The right thigh of a 30 kg biped needs a frame between its yaw drive and its knee drive. The origin is the yaw output's centre: X forward, Y inboard, Z up.

The yaw drive hangs below it, 84 mm across, with its back at Z -58. There it takes six M4 screws on a 77.5 mm circle, one straight ahead, in threads that start 9.5 mm inside, and has a central spigot 17.45 mm across, and a cable leaving 30° outboard of straight back.

The knee axis is at X -14, Z -134. The knee drive is 98 mm across, with its shoulder at Y 21 facing inboard, a 69 mm nose and six M4 threads on a 91.5 mm circle, one 25° behind vertical. The shank's arm swings past from Y 29. Its edges run from 30 mm radius at the knee to 8.5 mm corners at X -17, Z -60 and X 25, Z -62 from there. Stop it 3° beyond its range of 0 to 123°.

Covers screw on at 43 mm radius, Z -62, 75° and 105° to each side of forward. Knee load: 130 N m. 200 a year.

Only about 27 mm separates the yaw drive's back from the top of the knee's barrel, so the frame is short and stiff: a round foot, a stub of column and a ring. I mill it from one block of 7075, since a joint in that space would have no room for screws.

The foot is 8 mm thick and 86 mm across, bored 17.5 mm for the spigot. Under 130 N m its most loaded M4 screw sees 130 / (3 × 0.03875) = 1.1 kN. A notch in its rim lets the cable out, and four M3 threads in the edge hold the covers.

The column is 51 x 40 mm, hollowed by the knee's cradle. The ring is 5 mm thick, from Y 21 to 26, which leaves 3 mm to the shank's arm. The drive slides in from outboard.

Two lugs on the ring, 5.5 and 8 mm high, meet the arm's edges flat. The front one takes up to 126 / 0.028 = 4.5 kN at the motor's peak, about 160 MPa at its root; the taller back one sees about 240 MPa.

CAD program (CadQuery, mm):

```python
"""Right thigh frame."""

import math
import cadquery as cq

THIGH = 134
KNEE_BACK = 14
RANGES = {"knee": (0, 123)}
OVERRUN = 3  # degrees from the end of a range to the stop behind it
PITCH = {2.5: 0.45, 3: 0.5, 4: 0.7, 5: 0.8}
CORE = {2.5: 2.05, 3: 2.5, 4: 3.3, 5: 4.2}
CLEAR = {2.5: 2.9, 3: 3.4, 4: 4.5, 5: 5.5}
LEAD_IN = 0.3
BARREL_GAP = 0.2  # round an actuator in its cradle
ROOT, DEEP_ROOT = 3.5, 6.5  # inside corners of milled pieces
LEG = dict(length=58, shoulder=9.5, plate=5, screw=4, clock=0, nose=69)
SMALL = dict(idler=(15, 24, 5))
MEDIUM = dict(LEG, d=84, circle=77.5)
LARGE = dict(LEG, clock=30, d=98, circle=91.5)
PILOT_DEPTH = 1.5
IDLER_STEP = (2.5, 1)
IDLER_FLOAT = 0.5
BACK_PILOT = SMALL["idler"][0] + IDLER_STEP[0]
FOOT_PLATE = 8  # under an actuator that is bolted by its back
THIGH_FOOT, THIGH_COLUMN = 86, dict(back=-24, front=27, side=14)  # frame in the thigh
KNEE_ARM = 8.5
KNEE_EYE = 30
KNEE_SCREWS = ((-17, -60), (3, -62), (25, -62), (25, -86))
KNEE_SOCKET, KNEE_LUG = 25, dict(out=8, along=((22, 34), (35, 43)), high=(5.5, 8))  # degrees behind the top; the knee's stops
THIGH_SCREWS = {1: (75, -75), -1: (105, -105)}


def side_plane(y, x=0, z=0):
    """Sketch x and y are X and Z; extrusions run toward -Y."""
    return cq.Workplane("XZ", origin=(x, y, z))


def fork_half(a):
    """Half the room between a fork's arms."""
    return (a["length"] + IDLER_STEP[1] + IDLER_FLOAT - PILOT_DEPTH) / 2


def fork_out(a):
    return fork_half(a) + PILOT_DEPTH


def ring_radius(a):
    return a["circle"] / 2 + a["screw"] + 1.75


def seat(origin, way, d, depth):
    """A bore with its lead-in."""
    origin, way = cq.Vector(*origin), cq.Vector(*way)
    bore = cq.Workplane(obj=cq.Solid.makeCylinder(d / 2, depth, origin, way))
    return bore.union(cq.Workplane(obj=cq.Solid.makeCone(d / 2 + LEAD_IN, d / 2, LEAD_IN, origin, way)))


def outline(plane, *circles):
    """A band laid anticlockwise round circles (x, y, radius); a negative radius is a hollow corner."""
    runs = []
    for (x0, y0, r0), (x1, y1, r1) in zip(circles, circles[1:] + circles[:1]):
        way = math.atan2(y1 - y0, x1 - x0)
        out = way - math.acos((r0 - r1) / math.hypot(x1 - x0, y1 - y0))
        u, v = math.cos(out), math.sin(out)
        runs.append(((x0 + u * r0, y0 + v * r0), (x1 + u * r1, y1 + v * r1)))
    band = plane.moveTo(*runs[0][0])
    for (_, end), (following, _) in zip(runs, runs[1:] + runs[:1]):
        band = band.lineTo(*end)
        if math.dist(end, following) > 1e-6:
            band = band.tangentArcPoint(following, relative=False)
    return band.close()


def knee_lug(end):
    """Corner circles of the lug that lies flat against the knee arm's front edge (end 0) or back edge (end 1), when the knee is past that end of its range."""
    way, to = (-1, 1)[end], KNEE_SCREWS[(2, 0)[end]]
    edge = math.degrees(math.atan2(to[1], to[0]) - way * math.acos((KNEE_EYE - KNEE_ARM) / math.hypot(*to)))
    turn = math.radians(edge - RANGES["knee"][end] - way * OVERRUN)
    r = 2
    x0, x1 = KNEE_EYE + r, KNEE_EYE + KNEE_LUG["out"] - r
    low, high = sorted(way * s for s in KNEE_LUG["along"][end])
    y0, y1 = low + r, high - r
    return [
        (-KNEE_BACK + x * math.cos(turn) - y * math.sin(turn), -THIGH + x * math.sin(turn) + y * math.cos(turn), r)
        for x, y in ((x0, y0), (x1, y0), (x1, y1), (x0, y1))
    ]


def make_left_thigh_frame():
    back, front, side = THIGH_COLUMN["back"], THIGH_COLUMN["front"], THIGH_COLUMN["side"]
    top, z, r = -MEDIUM["length"], -MEDIUM["length"] - FOOT_PLATE, ring_radius(LARGE)
    ring, plate = LARGE["shoulder"] - fork_out(LARGE), LARGE["plate"]
    lug = knee_lug(1)
    lug_x, lug_z = sum(p[0] for p in lug) / 4, sum(p[1] for p in lug) / 4

    part = cq.Workplane("XY", origin=(0, 0, z)).circle(THIGH_FOOT / 2).extrude(FOOT_PLATE)

    s = DEEP_ROOT * (1 - math.sqrt(0.5))
    column = (
        side_plane(side)
        .moveTo(back - DEEP_ROOT, z)
        .lineTo(front + DEEP_ROOT, z)
        .threePointArc((front + s, z - s), (front, z - DEEP_ROOT))
        .lineTo(front, -THIGH + 30)
        .lineTo(back, -THIGH + 30)
        .lineTo(back, z - DEEP_ROOT)
        .threePointArc((back - s, z - s), (back - DEEP_ROOT, z))
        .close()
        .extrude(side - ring + plate)
    )
    part = part.union(column)

    part = part.union(
        outline(
            side_plane(ring),
            (back, z - 4, 0),
            (back - DEEP_ROOT, z - DEEP_ROOT, -DEEP_ROOT),
            (lug_x, lug_z, 5),
            (-KNEE_BACK, -THIGH, r),
            (front + 20, z - 28, -20),
            (front, z - 4, 0),
        ).extrude(plate)
    )
    for end in (0, 1):
        part = part.union(outline(side_plane(ring - plate), *knee_lug(end)).extrude(KNEE_LUG["high"][end]))

    # Room for the actuator's barrel
    knee = side_plane(ring, -KNEE_BACK, -THIGH)
    part = part.cut(knee.circle(LARGE["d"] / 2 + BARREL_GAP).extrude(-LARGE["length"]))

    # Pilot bore and screw holes of a plate that takes an actuator by its front
    part = part.cut(seat((-KNEE_BACK, ring, -THIGH), (0, -1, 0), LARGE["nose"], plate))
    part = part.cut(
        side_plane(ring, -KNEE_BACK, -THIGH)
        .polarArray(LARGE["circle"] / 2, KNEE_SOCKET + LARGE["clock"], 360, 6)
        .circle(CLEAR[LARGE["screw"]] / 2)
        .extrude(plate)
    )

    # The same for a plate that takes it by its back
    part = part.cut(seat((0, 0, top), (0, 0, -1), BACK_PILOT, FOOT_PLATE))
    part = part.cut(
        cq.Workplane("XY", origin=(0, 0, z))
        .polarArray(MEDIUM["circle"] / 2, 0, 360, 6)
        .circle(CLEAR[MEDIUM["screw"]] / 2)
        .extrude(FOOT_PLATE)
    )

    # Through the plate behind an actuator, beside its socket
    y0, y1 = MEDIUM["d"] / 2 - 7, MEDIUM["d"]
    notch = (
        cq.Workplane("XY", origin=(0, 0, z))
        .center(0, (y0 + y1) / 2)
        .rect(2 * (ROOT + 1), y1 - y0)
        .extrude(FOOT_PLATE)
        .edges("|Z")
        .fillet(ROOT)
        .rotate((0, 0, 0), (0, 0, 1), 60)
    )
    part = part.cut(notch)

    part = part.cut(side_plane(side, front - 11, z - 13).circle(14 / 2).extrude(side - ring))

    for angle in THIGH_SCREWS[1] + THIGH_SCREWS[-1]:
        for d, depth in ((3, 6.5), (CORE[3], 6.5 + 2 * PITCH[3])):
            tapped = (
                cq.Workplane("YZ", origin=(THIGH_FOOT / 2, 0, top - FOOT_PLATE / 2))
                .circle(d / 2)
                .extrude(-depth)
                .rotate((0, 0, 0), (0, 0, 1), angle)
            )
            part = part.cut(tapped)
    return part


piece = make_left_thigh_frame()

result = piece.mirror("XZ")
```
